Two of these close the outer faces of a mower's drive wheels, 200,000 a year. Take the wheel's axis as centre and measure z outward from the tyre's inner face, in mm.

- Wheel web: face at z 38, with six raised facets, 60° apart and up to 1.6 high, that should stay in view.
- Tyre: bore 162 across, outer face at z 45.
- Fixing: three 2.9 × 9.5 screws from behind, heads on z 29, at radius 69.3 and 120° apart. The web has round seats there, 6.9 wide, with their floor at z 32.
- Hub cap: rim 22 across, its underside at z 46.5; an 18 mm plug with two tongues that catch 5 below the rim.
- With the cap off, the wheel's M6 screw must be reachable; its head is 10.5 wide and ends at z 40.
- Bodywork passes at z 60.
- Mud, sun, wet grass, scraped kerbs.

Sun and mud on a visible part point to ASA, coloured right through so that scratches show less. It is injection moulded, parted at the foot of its rim, where the tyre hides the gate.

The disc is 161.4 mm across, 0.3 mm clear of the tyre all round. Its edge lies 0.3 mm inside the tyre's face, and from there it rises as a flat cone to z 48 at the hub. The wall is about 3 mm.

Six slanted windows, one for each facet, leave the web in view. Their sides are drafted outward.

Three posts reach down into the web's seats and locate the cover. Each screw bites 6.5 mm into its post, and no head shows outside. In the middle, an 18 mm hole in a short sleeve takes the cap. The sleeve ends exactly 5 mm below the cap's rim, where the tongues catch, and the hole is wide enough for the M6 screw's head.

The model, in CadQuery:

```python
"""Wheel cover."""

import math
import cadquery as cq

WALL = 3
DRAFT = 1
SMALL_PILOT = 2.3
SMALL_BOSS = 6.4
COVER_R = 81
TYRE_W = 45
WEB_Z = 35
SPOKES = 6
WINDOW = [(-6, 15, 1), (5, 51, 4), (31, 65, 5), (58, 39, 1.5), (34, 31, 1), (33, 28, 1)]
COVER_SCREW, CAP_D = (65, 24), 22


def lean(height, draft=DRAFT):
    return abs(height) * math.tan(math.radians(draft))


def outline(corners, z, grow):
    """A wire of lines and arcs at height z through clockwise (x, y, radius) corners, set out by grow."""
    points = [cq.Vector(x, y) for x, y, _ in corners]
    turns = []
    for k, (point, corner) in enumerate(zip(points, corners)):
        a = (point - points[k - 1]).normalized()
        b = (points[(k + 1) % len(points)] - point).normalized()
        angle = math.atan2(a.cross(b).z, a.dot(b))
        out = cq.Vector(-a.y - b.y, a.x + b.x).normalized()
        convex = math.copysign(1, -angle)
        point = point + out * (grow / math.cos(angle / 2))
        radius = max(corner[2] + grow * convex, 0.3)
        run = radius * math.tan(abs(angle) / 2)
        middle = point - out * (convex * radius * (1 / math.cos(angle / 2) - 1))
        turns.append([(p.x, p.y) for p in (point - a * run, middle, point + b * run)])

    start, middle, end = turns[0]
    wire = cq.Workplane("XY", origin=(0, 0, z)).moveTo(*start).threePointArc(middle, end)
    for start, middle, end in turns[1:]:
        wire = wire.lineTo(*start).threePointArc(middle, end)
    return wire.close().val()


def walls(corners, *levels):
    """A solid through an outline at several (z, grow)."""
    return cq.Workplane(obj=cq.Solid.makeLoft([outline(corners, z, grow) for z, grow in levels], True))


WEB_TOP, CUP_Z = WEB_Z + WALL, WEB_Z - WALL
CAP_Z = TYRE_W + 1.5
CAP_HOLE = 18
CAP_GRIP = 5


def make_wheel_cover():
    r = COVER_R - 0.3
    cover = (
        cq.Workplane("XZ")
        .polyline([
            (r, WEB_TOP),
            (r - 0.2, TYRE_W - 0.3),
            (CAP_D / 2 + 0.3, CAP_Z + 1.5),
            (CAP_D / 2 + 0.2, CAP_Z),
            (CAP_HOLE / 2 + 0.06, CAP_Z),
            (CAP_HOLE / 2, CAP_Z - CAP_GRIP),
            (CAP_D / 2, CAP_Z - CAP_GRIP),
            (CAP_D / 2 + 0.1, CAP_Z - 2),
            (CAP_D / 2 + 2, CAP_Z - 2),
            (r - 2.6, TYRE_W - 3.3),
            (r - 2.4, WEB_TOP),
        ])
        .close()
        .revolve(360, (0, 0, 0), (0, 1, 0))
    )

    window = walls(WINDOW, (WEB_TOP + 1, -0.4), (CAP_Z + 3, 0.8))
    for k in range(SPOKES):
        cover = cover.cut(window.rotate((0, 0, 0), (0, 0, 1), 360 * k / SPOKES))

    # Drafted screw posts with cored holes
    screws = cq.Workplane("XY", origin=(0, 0, CUP_Z)).polarArray(
        math.hypot(*COVER_SCREW),
        math.degrees(math.atan2(COVER_SCREW[1], COVER_SCREW[0])),
        360,
        SPOKES // 2,
    )
    height = TYRE_W - 2 - CUP_Z
    post = cq.Solid.makeCone(SMALL_BOSS / 2, SMALL_BOSS / 2 + lean(height), height)
    depth = TYRE_W - 3 - CUP_Z
    pilot = cq.Solid.makeCone(SMALL_PILOT / 2, SMALL_PILOT / 2 - lean(depth, 0.55), depth)
    return (
        cover
        .union(screws.eachpoint(lambda loc: post.moved(loc), True))
        .cut(screws.eachpoint(lambda loc: pilot.moved(loc), True))
    )


result = make_wheel_cover()
```
